Hinge pin for the shoulder, elbow and wrist of a rover's arm: one design for all three, 6 a year.

Measured from the joint's middle, along the pin:
- The inner link is a block reaching 22 mm to each side, with a 10 mm hole. A set screw, M4 or M6, at the middle must keep the pin from turning in it.
- The outer link's two cheeks stand from 36 to 44 mm on each side, with plain plastic bushes of 10 mm bore.
- At one end a round magnet, 6 × 2.5 mm, turns with the pin in front of an angle sensor. The sensor lies on the cheek and has a pocket 13 mm wide and 2.5 deep.
- The other end carries a collar or sleeve of 6 mm bore and needs 28 mm for it beyond the cheek.

The joint carries up to 2 kN across the pin, and swings slowly. Dust and damp get in. The pin is pushed in from the side.

Half the load, 1 kN, acts in each bush, about 17 mm outside the block. That bends the pin by 17 N m. At 10 mm diameter the stress is 175 MPa; at 8 mm it would be about 340, above the roughly 240 MPa at which stainless 303 yields.

This steel also resists damp, and is nearly non-magnetic, so it does not draw the field away from the sensor. The magnet sits flush in a pocket of 6.05 × 2.5 mm in one end.

The journal is ground to 9.96 mm and runs 90 mm, ending 1 mm outside each cheek. On the sensor's side that brings the magnet into the pocket, 1.5 mm from its floor. On the other side a 6 mm stub follows, 28 mm long, for the collar or sleeve.

A milled flat, 9 mm long and 1 mm deep, takes the set screw at the middle. A burr from the screw then stays below the journal, and the pin can still be drawn out.

The part in build123d (millimetres):

```python
"""Joint pin. A flat takes the set screw; the sensor's magnet lies in the far end."""

from build123d import *

LEAD_IN = 0.5
FORK_IN = 36
CHEEK_T = 8
PIN_D = 10
FORK_OUT = FORK_IN + CHEEK_T
PIN_STUB = 28
PIN_STUB_D = 6


def broken(profile, edge=LEAD_IN):
    """A turned profile (radius, z; anticlockwise) with its square outer corners chamfered."""
    out = []
    for a, b, c in zip(profile[-1:] + profile[:-1], profile, profile[1:] + profile[:1]):
        a, b, c = Vector(a), Vector(b), Vector(c)
        u, v = b - a, c - b
        size = min(edge, u.length / 3, v.length / 3)
        if b.X > 0 and u.cross(v).Z > 0 and abs(u.dot(v)) < 1e-6 and size >= 0.2:
            size = int(size * 10 + 1e-6) / 10
            out += [b - u.normalized() * size, b + v.normalized() * size]
        else:
            out.append(b)
    return [(round(p.X, 4), round(p.Y, 4)) for p in out]


def half_section(profile):
    with BuildSketch(Plane.XZ) as section:
        Polygon(*profile, align=None)
    return section.sketch


PIN_R, PIN_FLAT, FLAT_W, PIN_END = PIN_D / 2 - 0.02, 4, 9, FORK_OUT + 1
MAGNET_SEAT, MAGNET_DEEP = 6.05, 2.5
JOINT_PIN = broken([(MAGNET_SEAT / 2, -PIN_END), (PIN_R, -PIN_END), (PIN_R, PIN_END), (PIN_STUB_D / 2, PIN_END), (PIN_STUB_D / 2, PIN_END + PIN_STUB),
                    (0, PIN_END + PIN_STUB), (0, MAGNET_DEEP - PIN_END), (MAGNET_SEAT / 2, MAGNET_DEEP - PIN_END)])

with BuildPart() as part:
    revolve(half_section(JOINT_PIN), Axis.Z)
    with Locations((PIN_FLAT, 0, 0)):
        Box(5, PIN_D, FLAT_W, align=(Align.MIN, Align.CENTER, Align.CENTER), mode=Mode.SUBTRACT)

result = part.part
```
